Design the rim for a 65 mm wheel on a classroom car; the same rim serves driven and free wheels. We use 8,000 a year, so cost matters. The datum is the wheel's middle plane.

The hub piece is a 12 mm hexagon, 6 mm long, whose end face lies in that plane. It comes from inboard and has an M4 thread in its end. The wheel screw is M4 × 10 with 1.7 mm of washers, 9 mm across, and needs at least 5 mm in the thread.

The rubber tyre has two beads, each 3 mm wide and 47.4 mm in bore when relaxed. They lie from 9.5 to 12.5 mm either side of the middle and are glued. The tyre's side openings are 52.9 mm. A foam band, 16 mm wide and 47 mm in bore, sits centred between them.

Worst loads are 23 N down and 23 N sideways at the tread, and 0.3 N m of drive torque.

At 8,000 a year a mould pays, and ABS takes these loads. With 0.3 N m, each flat of the hexagon carries roughly 22 N, or about 1 MPa.

The socket is 12.15 mm across and 5 mm deep, so the 6 mm hexagon bottoms on its floor. That floor is 3 mm thick. With 1.7 mm of washers it leaves 5.3 mm of the screw in the thread. The outer face is 10 mm across to carry the washer.

Each bead sits in a 3 mm groove with a 48 mm floor, which stretches it by 0.6 mm. A 52.5 mm lip outside and a 51 mm rib inside keep it from sliding. The ribs stand 16 mm apart and locate the foam. These grooves are undercuts, so the mould needs two side slides.

Seven spokes join the hub to a barrel with a nominal 1.7 mm wall. They are hollowed from behind so that their thick outer ends don't sink as they cool.

The model, in CadQuery:

```python
"""Rim. Origin on the floor of the hexagon socket, in the wheel's middle plane; z outboard."""

from math import cos, radians, tan
import cadquery as cq

M4_CLEAR = 4.2
DRAFT = 1
RIM_D, RIM_W, LIP_T, RIM_MOUTH_D, RIM_EDGE, RIM_TAPER = 52.5, 28, 1.5, 47, 0.4, 0.1
SEAT_D, BEAD_W, RIB_D, RIM_WALL = 48, 3, 51, 1.7
SPOKES, SPOKE_ROOT_Z = 7, 8
SPOKE_ROWS = [(4.8, 2.8, -1, 1.4, 3, 0.7), (8.5, 8, -1, 1.6, 3.6, 0.9), (12.5, RIM_W / 2, 4.5, 2, 4.2, 1.3), (16, RIM_W / 2, 7, 4.6, 5.3, 0.3), (23.7, RIM_W / 2, SPOKE_ROOT_Z, 5.6, 6.2, 0.3)]  # radius, top, back, crest, width, bevel
SPOKE_POCKET = (14, 22, 2, 12)  # from, to, width, floor
HUB_T, HUB_FACE_D, HUB_STEP, HUB_SLOPE = 3, 10, 1, 20
HUB_WALL, SOCKET_DEPTH, HEX_PLAY = 1.8, 5, 0.15
HEX_AF = 12
BEAD_OUT = RIM_W / 2 - LIP_T
BEAD_IN = BEAD_OUT - BEAD_W


def hexagon(across_flats, z):
    return cq.Workplane("XY", origin=(0, 0, z)).polygon(6, across_flats / cos(radians(30)))


def spoke_pockets():
    """The hollows in the backs of the spokes."""
    start, end, width, floor = SPOKE_POCKET
    return (
        cq.Workplane("XY")
        .polarArray((start + end) / 2, -90, 360, SPOKES)
        .slot2D(end - start, width + 2 * floor * tan(radians(DRAFT)))
        .extrude(floor, taper=DRAFT)
    )


half, seat, slope = RIM_W / 2, SEAT_D / 2, tan(radians(DRAFT / 2))
bore = seat - RIM_WALL
side = [(seat, BEAD_IN - LIP_T), (RIB_D / 2, BEAD_IN - LIP_T + RIM_EDGE), (RIB_D / 2, BEAD_IN - RIM_TAPER), (seat, BEAD_IN),
        (seat, BEAD_OUT), (RIM_D / 2, BEAD_OUT + RIM_TAPER), (RIM_D / 2, half - RIM_EDGE), (RIM_D / 2 - RIM_EDGE, half)]

sections = []
for r, top, back, crest, width, bevel in SPOKE_ROWS:
    shoulder = width / 2 - (top - bevel - back) * tan(radians(1.5 * DRAFT))
    outline = [(-width / 2, back), (width / 2, back), (shoulder, top - bevel), (crest / 2, top), (-crest / 2, top), (-shoulder, top - bevel)]
    sections.append(cq.Wire.makePolygon([cq.Vector(r, y, z) for y, z in outline], close=True))
spoke = cq.Workplane(obj=cq.Solid.makeLoft(sections, True))

rim = (
    cq.Workplane("XZ")
    .polyline([(r, -z) for r, z in side[::-1]] + side + [
        (RIM_MOUTH_D / 2, half), (RIM_MOUTH_D / 2 - RIM_TAPER, half - RIM_EDGE), (bore + RIM_TAPER, half - 2 * RIM_EDGE),
        (bore, SPOKE_ROOT_Z), (bore + (half + SPOKE_ROOT_Z) * slope, 1 - half), (RIM_MOUTH_D / 2, -half)])
    .close()
    .revolve(360, (0, 0, 0), (0, 1, 0))
)
hub = (
    hexagon(HEX_AF + 2 * HUB_WALL, -HUB_STEP).extrude(-(SOCKET_DEPTH - HUB_STEP), taper=DRAFT)
    .union(hexagon(HEX_AF + 2 * HUB_WALL, -HUB_STEP).extrude(HUB_T, taper=HUB_SLOPE))
    .union(cq.Workplane(obj=cq.Solid.makeCone(HUB_FACE_D / 2 + HUB_STEP, HUB_FACE_D / 2, HUB_STEP, cq.Vector(0, 0, HUB_T - HUB_STEP))))
)
rim = rim.union(hub)
for i in range(SPOKES):
    rim = rim.union(spoke.rotate((0, 0, 0), (0, 0, 1), -90 + i * 360 / SPOKES))
rim = rim.cut(spoke_pockets())

# the socket widens towards its mouth
socket = hexagon(HEX_AF + HEX_PLAY + 2 * SOCKET_DEPTH * slope, -SOCKET_DEPTH).extrude(SOCKET_DEPTH, taper=DRAFT / 2)
rim = rim.cut(socket).cut(cq.Workplane("XY").circle(M4_CLEAR / 2).extrude(HUB_T))

result = rim
```
